The drive that turns a robot's head hangs in the top of its chest frame, and this part holds it there, ties the two chest plates together, carries the neck's cover and limits the turn to just over 80° each way. Measured from the middle between the chest plates, whose inner faces are 50 mm to the front and rear with 3.4 mm holes 36 mm to each side and 4.5 mm below the drive's output face, the drive's upright axis is 16 mm to the rear; its 56 mm body seats 8 mm below its output face with a 35 mm lip and four M3 threads on a 44 mm circle. The post above carries a 5 mm pin, 28.5 mm in front of the axis and reaching 4.5 mm below the output face; the cover's two M2.5 screws stand 44 mm to each side of the axis, the drive peaks at 6 N m, and 100 are needed a year.

Loads are small: 6 N m on the stop is 6 / 0.0285 = 210 N at the pin. The neighbours set most sizes. The plate spans the 100 mm between the chest plates and is 7 mm thick, which leaves a 1 mm gap under the turning post.

Its width of 96 mm comes from the cover's screws, whose M2.5 holes keep 2.75 mm to the edge. M3 threads in the front and rear edges, on mid-thickness, leave 2 mm above and below.

A groove 5.4 mm wide and 4 mm deep gives the pin 84° each way, so the controller's limit comes first. It runs just outside the sunk heads of the drive's screws, with only 0.7 mm of metal between. That thin rib carries no load, since the pin pushes on the groove's ends. The piece is milled from 6061 plate, from both faces and then the edges.

The model, in build123d:

```python
"""Neck plate. x runs to the rear from the middle between the chest plates; z = 0 lies 306 mm below the drive's output face."""

import math
from dataclasses import dataclass
from build123d import *

SHOULDER_Z = 266
NECK_X, NECK_Z = 16, 306                            # neck yaw's output face
X = (1, 0, 0)
Y = (0, 1, 0)
UP = (0, 0, 1)


def place(at, facing, across=None):
    """A frame at that point whose z looks along facing."""
    return Location(Plane(at, x_dir=across or (Y if abs(facing[0]) > 0.7 else X), z_dir=facing))


HEAD = {2: (3.8, 2), 2.5: (4.5, 2.5), 3: (5.5, 3), 4: (7, 4), 5: (8.5, 5), 6: (10, 6), 8: (13, 8)}   # ISO 4762: diameter, height
CLEAR = {2: 2.4, 2.5: 2.9, 3: 3.4, 4: 4.5, 5: 5.5, 6: 6.6, 8: 9}
SINK = {2: 4.4, 2.5: 5.2, 3: 6.2, 4: 7.8, 5: 9.5, 6: 11, 8: 14.5}
PITCH = {2: 0.4, 2.5: 0.45, 3: 0.5, 4: 0.7, 5: 0.8, 6: 1, 8: 1.25}
SINK_EXTRA = 0.4
HIGH = (Align.CENTER, Align.CENTER, Align.MAX)


@dataclass(frozen=True)
class Bolts:
    """A bolt circle."""
    pcd: float
    m: float
    count: int
    length: float
    start: float = 0

    def points(self):
        turns = [math.radians(self.start + 360 * k / self.count) for k in range(self.count)]
        return [(self.pcd / 2 * math.cos(t), self.pcd / 2 * math.sin(t)) for t in turns]

    def on(self, z, up=1):
        """The places on the face at z that looks up (1) or down (-1)."""
        return [Location((x, y, z), (0 if up > 0 else 180, 0, 0)) for x, y in self.points()]


def drill(places, d, depth):
    """Holes into the piece being built, against each place's z."""
    with Locations(*places):
        Cylinder(d / 2, depth, align=HIGH, mode=Mode.SUBTRACT)


def tap_depth(m, engaged):
    """How deep a blind hole is drilled for a screw that goes in so far."""
    return math.ceil(engaged + 3.5 * PITCH[m])


@dataclass(frozen=True)
class Module:
    """One size of joint module. z = 0 is the output face; gear, motor, brake and board lie below it."""
    size: int           # strain wave gear size
    ratio: int
    od: float
    flange_d: float
    flange_t: float
    pilot_d: float      # the output's spigot
    race_bore: float    # crossed roller bearing
    race_w: float
    sensor_t: float
    cup_d: float        # flexspline
    cup_l: float
    boss_d: float
    boss_t: float
    spline_d: float     # circular spline
    spline_t: float
    fixing: Bolts       # link, bearing and circular spline to the housing
    output: Bolts       # next link, flange and bearing to the torque sensor
    cup_bolts: Bolts
    cover_bolts: Bolts
    board_bolts: Bolts
    grip: float         # of the next link, under the output screws' heads
    shaft_d: float
    bearing: tuple      # name, outside, width
    seal: tuple         # outside, width
    tube: tuple         # outside, wall
    stator: tuple       # outside, length, bore
    brake: tuple        # outside, length, N m
    board: tuple        # outside, bore, room for parts, output track, motor track
    cover: tuple        # bore, end wall
    idler: bool         # the cover carries a second bearing for a forked link
    grams: tuple        # crossed roller, gear, sensor, motor, brake

    z_race = property(lambda s: -s.flange_t - s.race_w)
    z_sensor = property(lambda s: s.z_race - s.sensor_t)
    z_gear = property(lambda s: s.z_sensor - s.cup_l)
    z_seat = property(lambda s: s.z_gear - RELIEF - s.seal[1] - 0.5)
    z_web = property(lambda s: s.z_seat - s.bearing[2])
    z_stator = property(lambda s: s.z_web - 0.5)
    z_bell = property(lambda s: s.z_stator - s.stator[1] - BELL_PILOT - 0.5)
    z_rear_bearing = property(lambda s: s.z_bell + BELL_PILOT)
    z_brake = property(lambda s: s.z_rear_bearing - s.bearing[2] - 1)
    z_posts = property(lambda s: s.z_brake - s.brake[1])
    z_board = property(lambda s: s.z_posts - POSTS)
    z_room = property(lambda s: s.z_board - BOARD_T - s.board[2])
    z_cover = property(lambda s: s.z_room - s.cover[1])
    span = property(lambda s: -s.z_cover + s.cover_bolts.m + 1)     # from the output face to the idler bearing
    ring_bore = property(lambda s: s.flange_d + 3)
    ring_t = property(lambda s: s.flange_t - RING_GAP)
    tube_bore = property(lambda s: s.tube[0] - 2 * s.tube[1])
    rotor_bore = property(lambda s: s.shaft_d + 3)
    bell_seat = property(lambda s: max(s.stator[0], s.board_bolts.pcd + 2 * LEAD_ROOM))     # the housing's mouth clears the board's screws and the motor's leads
    lead_way = property(lambda s: Bolts(s.board_bolts.pcd, 3 if s.size < 25 else 4, 1, 0, 30))     # for the motor's leads, through end bell and brake
    z_gauge = property(lambda s: s.z_race - s.sensor_t / 2)     # where the torque sensor's lead enters the tube


RELIEF = 1
BELL_PILOT = 1.5
POSTS = 4.5
BOARD_T = 1.6
RING_GAP = 1
LEAD_ROOM = 3
ARM_BOARD, LEG_BOARD = (44, 10, 4.9, 20, 30), (72, 18, 6.9, 32, 44)
ARM_BOARD_PCD, LEG_BOARD_PCD = 38, 64
J14 = Module(14, 100, 56, 32, 8, 14, 18, 7, 5, 35.6, 14, 23, 2.5, 50, 6, Bolts(44, 3, 4, 35, 45), Bolts(25, 3, 6, 25), Bolts(17, 3, 8, 6, 22.5), Bolts(50.5, 2.5, 3, 35, 90), Bolts(ARM_BOARD_PCD, 2, 3, 20, 90), 6,
             12, ("6801", 21, 5), (18, 3), (9, 0.8), (38, 13.5, 25), (44, 9, 0.4), ARM_BOARD, (45.5, 2), False, (130, 75, 25, 70, 65))
J25 = Module(25, 100, 90, 60, 11, 24, 36, 10, 7, 63.5, 20, 45, 3.5, 85, 10, Bolts(75, 4, 8, 50, 22.5), Bolts(50, 5, 8, 35, 22.5), Bolts(35, 5, 8, 10, 22.5), Bolts(82, 4, 4, 40, 45), Bolts(LEG_BOARD_PCD, 3, 3, 25, 90), 8,
             20, ("6804", 32, 7), (26, 4), (16, 1), (70, 21.5, 45), (72, 12, 2.5), LEG_BOARD, (74, 3), True, (480, 330, 110, 380, 250))
COVER_SCREW = (2.5, 8)
NECK_YAW = place((0, 0, 0), UP)


def cut_ring(j, case):
    """The bore and the sunk screw holes of a plate that holds a module."""
    face = case * Pos(0, 0, -RING_GAP)
    drill([face], j.ring_bore, j.ring_t)
    drill([face * p for p in j.fixing.on(0)], CLEAR[j.fixing.m], j.ring_t)
    drill([face * p for p in j.fixing.on(0)], SINK[j.fixing.m], HEAD[j.fixing.m][1] + SINK_EXTRA)


STOP_PIN = (5, 10)
STOP_DEEP = 4
OVERRUN = 4
NECK_STOP = (28.5, 180, 80)


def cut_stop_groove(stop, case):
    r, turn, swing = stop
    with BuildSketch(Plane(case * Pos(0, 0, -RING_GAP) * Rot(0, 0, turn))) as groove:
        SlotArc(Edge.make_circle(r, start_angle=-swing - OVERRUN, end_angle=swing + OVERRUN), STOP_PIN[0] + 0.4)
    extrude(groove.sketch, -STOP_DEEP, mode=Mode.SUBTRACT)


CHEST_X = 50
NECK_PLATE_Y = 48
SOCKET_Y = (84, 104)
SOCKET_SCREW_Z = (-22, 22)
SOCKET_SCREW_IN = 5
SOCKET_SCREWS = [(y, SHOULDER_Z + z) for y in (SOCKET_Y[0] + SOCKET_SCREW_IN, SOCKET_Y[1] - SOCKET_SCREW_IN) for z in SOCKET_SCREW_Z]     # four through each chest plate
CHEST_SCREWS = {"waist": [(y, RING_GAP + J25.ring_t / 2) for y in (-42, -31, 31, 42)], "neck": [(y, NECK_Z - RING_GAP - J14.ring_t / 2) for y in (-36, 36)],
                "socket": [(s * y, z) for s in (1, -1) for y, z in SOCKET_SCREWS]}
NECK_CASE = Pos(NECK_X, 0, NECK_Z) * NECK_YAW


def chest_seats(side, spots, x):
    return [place((side * x, y, z), (side, 0, 0)) for y, z in spots]


def collar_mounts():
    return [place((NECK_X, y, NECK_Z - RING_GAP), UP) for y in (-44, 44)]


with BuildPart() as plate:
    with BuildSketch(Plane.XY.offset(NECK_Z - J14.flange_t)):
        Rectangle(2 * CHEST_X, 2 * NECK_PLATE_Y)
    extrude(amount=J14.ring_t)
    cut_ring(J14, NECK_CASE)
    cut_stop_groove(NECK_STOP, NECK_CASE)
    drill([p for s in (1, -1) for p in chest_seats(s, CHEST_SCREWS["neck"], CHEST_X)], 3, tap_depth(3, 7))
    drill(collar_mounts(), COVER_SCREW[0], J14.ring_t)

result = plate.part
```
